A pipe welding carriage carries its torch slide on the end of a rod, which the welder shifts along the pipe by hand. Design the rod. Positions in mm along its axis, from the middle of the fixed guide at the reference setting, plus toward the torch.

- Guide: bore 20, from -26 to +26, slit on top
- A separate key bar, 6 wide, runs in the slit. It lies on the rod 7.5 above the axis and has M2 screws at -64, 2 and 69.
- Hand pinion: 17 teeth, module 0.8, 20°; its axis is 16 from the rod's, at position 0, a quarter turn from the key: on the left, seen from the torch end with the key on top
- Torch slide: socket 20, from +75 to +89, with an M6 screw on the axis and a slot for the key, which keeps the slide from turning on the rod
- Travel 36.5 inward and 70.5 outward, stopped against the guide. Under its inner end the guide has a notch 8 wide and 12 long.
- Load: 60 N, 215 beyond the guide at full reach
- Spatter and damp; 300 a year

The rod has to guide, carry and be driven, so I cut the rack into the rod itself. It is C45 bar with turned ends, a milled keyway and a milled rack, then ground and chromed against spatter. At 19.95 mm it runs with 0.05 mm in the guide.

The pinion's pitch radius is 6.8, which puts the pitch line 9.2 from the rod's axis. The rod's own surface then forms the tooth tips. Teeth are needed from -70.5 to +36.5; they run from about -80 to +58.

The keyway is 6 wide and 2.5 deep over the full length. Where the rod leaves the guide at full reach, a 15 mm core stays whole between keyway and rack: 60 N × 215 mm / 331 mm³ = 39 MPa.

Two M4 cap screws on small flats opposite the key are the stops. With 7 mm heads they sit at +66 and -88, and the second one enters the guide's notch. The torch end has an M6 thread 16 deep.

The model, in FreeCAD:

```python
"""Cross rod. Along z; the rack faces -y and the key -x."""

import math
import FreeCAD as App
import Part
from FreeCAD import Vector

PITCH = {2: 0.4, 2.5: 0.45, 3: 0.5, 4: 0.7, 5: 0.8, 6: 1, 8: 1.25, 12: 1.75}
CORE = {2: 1.6, 2.5: 2.05, 3: 2.5, 4: 3.3, 5: 4.2, 6: 5, 8: 6.8, 12: 10.2}
RUN = 0.05
MODULE = 0.8
BACKLASH = 0.06
ROD_D = 20
ROD_FROM = -92
ROD_TO = 89
ROD_KEY_W = 6
ROD_KEY_FLOOR = 7.5
ROD_KEY_SCREWS = (-64, 2, 69)
STOPS_X, STOP_FLAT = (-88, 66), 8  # two screws under the rod; the one at -88 enters the guide's notch, the one at 66 meets the guide's end face
RACK_LINE, RACK_TO = ROD_D / 2 - MODULE, 60
X = Vector(1, 0, 0)
Z = Vector(0, 0, 1)


def block(x0, x1, y0, y1, z0, z1):
    return Part.makeBox(x1 - x0, y1 - y0, z1 - z0, Vector(x0, y0, z0))


def turned(profile):
    """Revolves the points (radius, z) about Z."""
    points = [Vector(r, 0, z) for r, z in profile]
    section = Part.Face(Part.makePolygon(points + points[:1]))
    return section.revolve(Vector(0, 0, 0), Z, 360)


def holes(points, out, d, depth):
    """Holes that open toward out."""
    return [Part.makeCylinder(d / 2, depth, Vector(*p), out * -1) for p in points]


def tapped(points, out, m, depth):
    """Threads at the major diameter; the core hole runs on for three pitches."""
    return holes(points, out, m, depth) + holes(points, out, CORE[m], depth + 3 * PITCH[m])


def rack_gaps(origin, first, last):
    """The middles of all whole gaps between first and last; one lies at origin."""
    pitch = math.pi * MODULE
    return [origin + k * pitch for k in range(math.ceil((first - origin) / pitch), math.floor((last - origin) / pitch) + 1)]


def rack_gap():
    """A gap between two teeth that point to -y, on a pitch line y = 0."""
    half = lambda y: math.pi * MODULE / 4 + BACKLASH / 2 - y * math.tan(math.radians(20))
    root, over = 1.25 * MODULE, -1.25 * MODULE
    corners = [(root, -half(root)), (root, half(root)), (over, half(over)), (over, -half(over))]
    points = [Vector(-ROD_D / 2, y, z) for y, z in corners]
    return Part.Face(Part.makePolygon(points + points[:1])).extrude(X * ROD_D)


def solid(profile):
    """An outer profile closed along the axis."""
    return [(0, profile[0][1]), *profile, (0, profile[-1][1])]


ROD_PROFILE = [(d / 2, x) for d, x in ((ROD_D - RUN - 2, ROD_FROM), (ROD_D - RUN, ROD_FROM + 1), (ROD_D - RUN, ROD_TO - 1), (ROD_D - RUN - 2, ROD_TO))]
RACK_GAPS = rack_gaps(0, STOPS_X[0] + 6, RACK_TO)
ROD_THREAD = 16

bar = turned(solid(ROD_PROFILE))
gap = rack_gap()
bar = bar.cut([gap.translated(Vector(0, -RACK_LINE, z)) for z in RACK_GAPS])
bar = bar.cut(block(-ROD_D, -ROD_KEY_FLOOR, -ROD_KEY_W / 2, ROD_KEY_W / 2, ROD_FROM, ROD_TO))
bar = bar.cut(tapped([(-ROD_KEY_FLOOR, 0, z) for z in ROD_KEY_SCREWS], X * -1, 2, 5))
for z in STOPS_X:  # a flat for each stop screw
    bar = bar.cut(block(ROD_D / 2 - 1, ROD_D, -ROD_D, ROD_D, z - STOP_FLAT / 2, z + STOP_FLAT / 2))
bar = bar.cut(tapped([(ROD_D / 2 - 1, 0, z) for z in STOPS_X], X, 4, 7.2))
bar = bar.cut(tapped([(0, 0, ROD_TO)], Z, 6, ROD_THREAD))

result = bar.removeSplitter()
Part.show(result)
```
